A mecanum wheel of 80 mm has two hub halves; yours is the outboard one for right-hand wheels, 6,000 a year. Datum: joint plane z = 0, outward positive, first roller at 0°.

- Nine steel pins, 2 x 40 mm, cross z = 0 at radius 33, 40° apart, tilted 45° like a right-hand thread. You hold their outboard ends. Rollers need lug faces 17.9 mm along the pin from its middle.
- The inner hub already holds the pins when you close on it. It offers six 5.1 mm sockets, 1.5 deep, at radius 18.5 from 30° on, with 2.2 mm tapping screws that reach z 6. Its notch at 10°, radius 23.4, is 4.2 wide and 5.2 deep; left-hand hubs have it elsewhere.
- A 44 mm trim cap stands at z 9 on five 2.2 mm pegs, radius 12, from 9° on. A screwdriver passes its centre.

A roller bears 7.4 N. Only rollers may touch the floor.

The hub has to find nine slanted pins at once, and at 6,000 a year its mould should stay simple. I mould it in ABS and let every pin pocket open toward the joint, so that two plates form it without slides.

Each pocket is a funnel. It is 3.1 mm wide at the lug's face and narrows to 2.1 round the pin. Before the pins arrive, a tapered key, 4 mm wide and 4.5 long, enters the notch at 10°. It turns the hub true, and keeps out the other hand.

The lugs are round ears, 4.1 mm thick and square to their rollers, on a pleated disc of 68 mm. Their tips end about 1 mm inside the tread.

Six bosses end as spigots in the inner hub's sockets and give the screws 7.5 mm of thread. The recess has its floor at z 9, with five 2.4 mm holes for the cap's pegs and a 5 mm hole for the screwdriver.

The model, in FreeCAD:

```python
"""Outer hub RH."""

import math
import FreeCAD as App
import Part
from FreeCAD import Vector

DRAFT = 1
FINE_DRAFT = 0.6
PIN_D = 2
WHEEL_R = 40
ROLLERS, ROLLER_R = 9, 33
ROLLER_PIN_L = 40
HUB_FACE, DRUM_R, RECESS_R, RECESS_CHAMFER = 18.5, 24.7, 22.3, 2.5
LUG_IN, LUG_OUT, PIN_POCKET_PLAY = 17.9, 22, 0.05  # lug faces, along the roller from its middle
POCKET_LEAD_IN = 0.5
POCKET_FLARE = 5
RIM_R, SKIRT_T, RIM_ROUND, CREASE_ROUND = 34, 2.2, 1, 1.2
PLEAT_APEX_X, PLEAT_VALLEY, PLEAT_CREST = 17, (28.6, 18.6), (23.6, 24.5)  # of the pleat whose roller lies on +x
EAR_X, EAR_R, EAR_SIDES, EAR_BLEND = 32.5, 3.3, (-48, 112), 1.5  # sides: the ways that they face
HUB_WALL = 1.6
OUTER_FLOOR = 9
HUB_SCREWS = 6
HUB_SCREW_R = 18.5
HUB_BOSS_D = 5
HUB_SPIGOT = 1.5
KEY_R = 23.35
KEY_ANGLE = 10
KEY_W = 4
KEY_T = 1.8
KEY_L = 4.5
KEY_TAPER = 10
TAPPING_PILOT = 1.7
CAP_TUBE_BORE = 4.6
SPOKES = 5
CAP_PEG = (11.9, 1.9)
CAP_PEG_HOLE = 2.4

ORIGIN, Z_AXIS = Vector(0, 0, 0), Vector(0, 0, 1)


def tan(degrees):
    return math.tan(math.radians(degrees))


def polygon_face(points):
    return Part.Face(Part.makePolygon(points + points[:1]))


def discs(places, diameter, z, height):
    return [Part.makeCylinder(diameter / 2, height, Vector(x, y, z)) for x, y in places]


def cones(places, diameter, z, height, angle):
    """Pins or holes of that diameter at z, which widen by the angle over their height."""
    wide = diameter / 2 + abs(height) * tan(angle)
    return [Part.makeCone(diameter / 2, wide, abs(height), Vector(x, y, z), Vector(0, 0, math.copysign(1, height))) for x, y in places]


def around(radius, count, start=0):
    return [(radius * math.cos(a), radius * math.sin(a)) for a in (math.radians(start + 360 * k / count) for k in range(count))]


def turned_by(point, degrees):
    return App.Rotation(Z_AXIS, degrees).multVec(Vector(point[0], point[1], 0))


def at_rollers(shape):
    """A copy of the shape for each roller."""
    return [shape.rotated(ORIGIN, Z_AXIS, k * 360 / ROLLERS) for k in range(ROLLERS)]


def half_space(point, normal):
    """A large block on the plane through the point, on the side of the normal."""
    size = 4 * WHEEL_R
    block = Part.makeBox(2 * size, 2 * size, size, Vector(-size, -size, 0))
    block.Placement = App.Placement(point, App.Rotation(Z_AXIS, normal))
    return block


def pleated(blank, flank, sunk):
    """A right-hand hub's blank with a V-shaped pleat behind each lug: one side is square to the roller, so far along it; the other, so far sunk, rises to the face again."""
    reach = LUG_OUT * math.sqrt(2)
    apex = Vector(PLEAT_APEX_X, reach - HUB_FACE, HUB_FACE)
    valley = Vector(*PLEAT_VALLEY, reach - PLEAT_VALLEY[1])
    crest = Vector(*PLEAT_CREST, HUB_FACE)
    slope = (valley - apex).cross(crest - apex).normalize()
    pleat = Part.makeBox(2 * WHEEL_R, 2 * WHEEL_R, 2 * HUB_FACE, Vector(0, 0, -HUB_FACE))
    pleat = pleat.common(half_space(Vector(0, *on_roller(flank, 0)), Vector(0, *on_roller(1, 0))))
    pleat = pleat.common(half_space(apex - slope * sunk, slope))
    return blank.rotated(ORIGIN, Z_AXIS, 15).cut(at_rollers(pleat))


def turned(*points):
    """A round piece from its (radius, z) section."""
    return polygon_face([Vector(r, 0, z) for r, z in points]).revolve(ORIGIN, Z_AXIS, 360)


def lug_ear():
    """One ear's outline, run along its roller past both of its faces."""
    centre, (low, high) = Vector(EAR_X, 0, 0), EAR_SIDES
    first, tip, last = (centre + turned_by((EAR_R, 0), angle) for angle in (low, (low + high) / 2, high))
    outline = [first, tip, last, last + turned_by((0, 12), high), first + turned_by((0, -9), low)]
    first, tip, last, upper, lower = (Vector(p.x, *on_roller(LUG_IN - 2, p.y)) for p in outline)
    arc = Part.Arc(first, tip, last).toShape()
    sides = Part.makePolygon([last, upper, lower, first])
    face = Part.Face(Part.Wire([arc] + sides.Edges))
    return face.extrude(Vector(0, *on_roller(LUG_OUT - LUG_IN + 4, 0)))


def on_roller(along, across):
    """(y, z) of a point so far along and across a right-hand roller's axis."""
    return (along + across) / math.sqrt(2), (along - across) / math.sqrt(2)


def pin_slot(half_width, roof, end, flare):
    """A slot that opens toward the other hub, so that the mould draws straight; its end wall leans out by the flare."""
    mouth, corner, low = on_roller(LUG_IN - 1, roof), on_roller(end, PIN_D / 2 + PIN_POCKET_PLAY), on_roller(LUG_IN - 1, 6)[1]
    points = [mouth, (mouth[0], low), (corner[0] + (corner[1] - low) * tan(flare), low), corner, on_roller(end, roof)]
    face = polygon_face([Vector(ROLLER_R - half_width, y, z) for y, z in points])
    return face.extrude(Vector(2 * half_width, 0, 0))


def pin_pocket():
    """In the outer hub: a funnel that finds the free end of a pin as the hubs close."""
    radius, end = PIN_D / 2 + PIN_POCKET_PLAY, ROLLER_PIN_L / 2 + 2 * PIN_POCKET_PLAY
    half = [(radius, end + 5), (radius, LUG_IN + POCKET_LEAD_IN), (radius + POCKET_LEAD_IN + 0.3, LUG_IN - 0.3)]
    points = half + [(-x, along) for x, along in reversed(half)]
    face = polygon_face([Vector(ROLLER_R + x, *on_roller(along, -8)) for x, along in points])
    funnel = face.extrude(Vector(0, *on_roller(0, 16)))
    return funnel.common(pin_slot(PIN_D, -radius, end, POCKET_FLARE))


def least_radius(edge):
    return min(math.hypot(p.x, p.y) for p in edge.discretize(3))


def lying_on(edges, body):
    shell = body.Shells[0]
    return [edge for edge in edges if shell.distToShape(Part.Vertex(edge.discretize(3)[1]))[0] < 0.01]


def skirt_blank():
    """A round, pleated disc with an ear for each roller; right-hand. Its neck runs down into the drum's wall, so that the recess has no undercut."""
    past, neck, under_z = WHEEL_R + 2, DRUM_R - 1, HUB_FACE - SKIRT_T
    top = pleated(turned((RECESS_R, 0), (past, 0), (past, HUB_FACE), (RECESS_R + RECESS_CHAMFER, HUB_FACE), (RECESS_R, HUB_FACE - RECESS_CHAMFER)), LUG_OUT, 0)
    # the long straight edges that are not upright are the pleats' creases
    creases = [e for e in top.Edges if isinstance(e.Curve, Part.Line) and e.Length > 10 and abs(e.tangentAt(e.FirstParameter).z) < 0.9]
    top = top.makeFillet(CREASE_ROUND, creases)
    under = pleated(turned((neck, -HUB_FACE), (past + 1, -HUB_FACE), (past + 1, under_z), (neck, under_z)), LUG_IN, SKIRT_T)
    rim = turned((0, 0), (RIM_R - HUB_FACE * tan(DRAFT), 0), (RIM_R, HUB_FACE), (RIM_R, HUB_FACE + 1), (0, HUB_FACE + 1))
    rim = rim.rotated(ORIGIN, Z_AXIS, 24)  # its seam lies within an ear
    skirt = rim.fuse(at_rollers(lug_ear())).common(top).cut(under)
    ear_sides = [f for f in skirt.Faces if not isinstance(f.Surface, Part.Cone) and all(least_radius(e) > RIM_R - 1 for e in f.Edges)]
    skirt = skirt.makeFillet(EAR_BLEND, lying_on([e for f in ear_sides for e in f.Edges], rim))
    rim_edges = [e for e in skirt.Edges if least_radius(e) > RIM_R - 1]
    return skirt.makeFillet(RIM_ROUND, lying_on(rim_edges, top))


def hub_rim(floor):
    """Skirt, drum and floor, as both hubs have them."""
    lean, lip, top = tan(DRAFT), HUB_FACE - RECESS_CHAMFER, HUB_FACE - SKIRT_T + 0.1
    skirt = skirt_blank().cut(at_rollers(pin_pocket()))
    drum = turned((0, floor - HUB_WALL), (RECESS_R - (floor - HUB_WALL) * lean, floor - HUB_WALL), (RECESS_R, 0), (DRUM_R - top * lean, 0),
                  (DRUM_R, top), (DRUM_R - 1, top), (RECESS_R, lip), (RECESS_R - (lip - floor) * lean, floor + 0.4), (RECESS_R - 0.6, floor), (0, floor))
    return skirt.fuse(drum)


HUB_SCREW_PLACES = around(HUB_SCREW_R, HUB_SCREWS, 180 / HUB_SCREWS)
CAP_PEG_PLACES = [tuple(turned_by(CAP_PEG, k * 360 / SPOKES))[:2] for k in range(SPOKES)]


def tapered_block(radius, angle, thickness, width, z, height, thickness_draft, width_draft):
    """A block so far out at that angle, which narrows from z over its height."""
    sections = []
    for h in (0, height):
        x = thickness / 2 - abs(h) * tan(thickness_draft)
        y = width / 2 - abs(h) * tan(width_draft)
        corners = [(-x, -y), (x, -y), (x, y), (-x, y), (-x, -y)]
        sections.append(Part.makePolygon([Vector(radius + cx, cy, z + h) for cx, cy in corners]))
    return Part.makeLoft(sections, True).rotated(ORIGIN, Z_AXIS, angle)


def hub_key(angle, width, thickness, length):
    """A tapered tooth on the drum's end. It clocks the hubs before the pins meet their pockets, and lies elsewhere on the other hand, so that only mates close."""
    return tapered_block(KEY_R, angle, thickness, width, 0, length, DRAFT, KEY_TAPER)


ceiling, rib = OUTER_FLOOR - HUB_WALL, 1.3
hub = hub_rim(OUTER_FLOOR)
key = hub_key(KEY_ANGLE, KEY_W, KEY_T, -KEY_L)
# screw bosses, whose ends are spigots in the inner hub
bosses = cones(HUB_SCREW_PLACES, HUB_BOSS_D, -HUB_SPIGOT, ceiling + HUB_SPIGOT + 0.5, FINE_DRAFT)
ribs = [tapered_block((HUB_SCREW_R + RECESS_R) / 2 + 1, (180 + 360 * k) / HUB_SCREWS, RECESS_R - HUB_SCREW_R, rib,
                      ceiling + 0.5, -ceiling, FINE_DRAFT, FINE_DRAFT) for k in range(HUB_SCREWS)]
hub = hub.fuse([key] + bosses + ribs).removeSplitter()

holes = cones(HUB_SCREW_PLACES, TAPPING_PILOT, ceiling, -ceiling - HUB_SPIGOT, FINE_DRAFT)
holes += discs(CAP_PEG_PLACES, CAP_PEG_HOLE, ceiling, HUB_WALL)
holes += discs([(0, 0)], CAP_TUBE_BORE + 0.4, ceiling, HUB_WALL)

result = hub.cut(holes)
Part.show(result)
```
